An analyzer senses liquid electrically through its steel sampling needle. The needle lies on a bare contact strip on a small circuit board, and two of these parts press it there. A technician undoes them at each needle change.

- Needle: 1.0 mm in diameter, lying straight on the board.
- One M2 screw for each part, 2.6 mm to the side of the needle's axis, threaded into the arm below the board.
- The board's edge is 5.5 mm from the needle's axis on the screw's side.
- The two screws are 6.5 mm apart along the needle.
- A cover leaves 4.8 mm above the board, screw head included; the head is 1.6 mm high.
- The part must not connect the needle electrically to the screw.
- Number needed: 800 a year.

Acetal insulates the needle from the screw and is tough enough to be undone many times. The pieces are milled from strip with the groove upward, then tumbled.

The clamp works as a small bridge. One end stands on a heel at the board's edge, the other on the needle, with the screw between. The needle lies 2.6 mm from the screw and the heel's middle 2.3 mm, so the needle gets nearly half of the screw's force. The underside is relieved by 0.4 mm between them, so nothing else touches the board.

A groove 1.1 mm wide locates the needle sideways and bears on its top. Its floor lies 1.0 mm above the heel's foot, so it is cut 0.6 mm deep into the relieved underside. The body is 6 mm long, which leaves 0.5 mm between neighbours, and 8.5 mm wide, ending flush with the board. At 2.2 mm high, with a 1.6 mm screw head, it stays 1 mm below the cover. The screw hole is 2.2 mm.

CAD program (FreeCAD, mm):

```python
"""Needle clamp. It stands on its heel and on the needle, which its screw so presses on the sensing board's pad."""

import FreeCAD as App
import Part
from FreeCAD import Vector

ARM_SCREW_Y = 2.6
NEEDLE_D = 1


def pad(x0, x1, y0, y1, height):
    """A rectangular pad or pocket."""
    return Part.makeBox(x1 - x0, y1 - y0, height, Vector(x0, y0, 0))


clamp = pad(-3, 3, -3, ARM_SCREW_Y + 2.9, 2.2)
clamp = clamp.cut(pad(-3, 3, -3, ARM_SCREW_Y + 1.7, 0.4))
clamp = clamp.cut(pad(-3, 3, -0.55, 0.55, NEEDLE_D))
clamp = clamp.cut(Part.makeCylinder(2.2 / 2, 2.2, Vector(0, ARM_SCREW_Y, 0)))

result = clamp.removeSplitter()
Part.show(result)
```
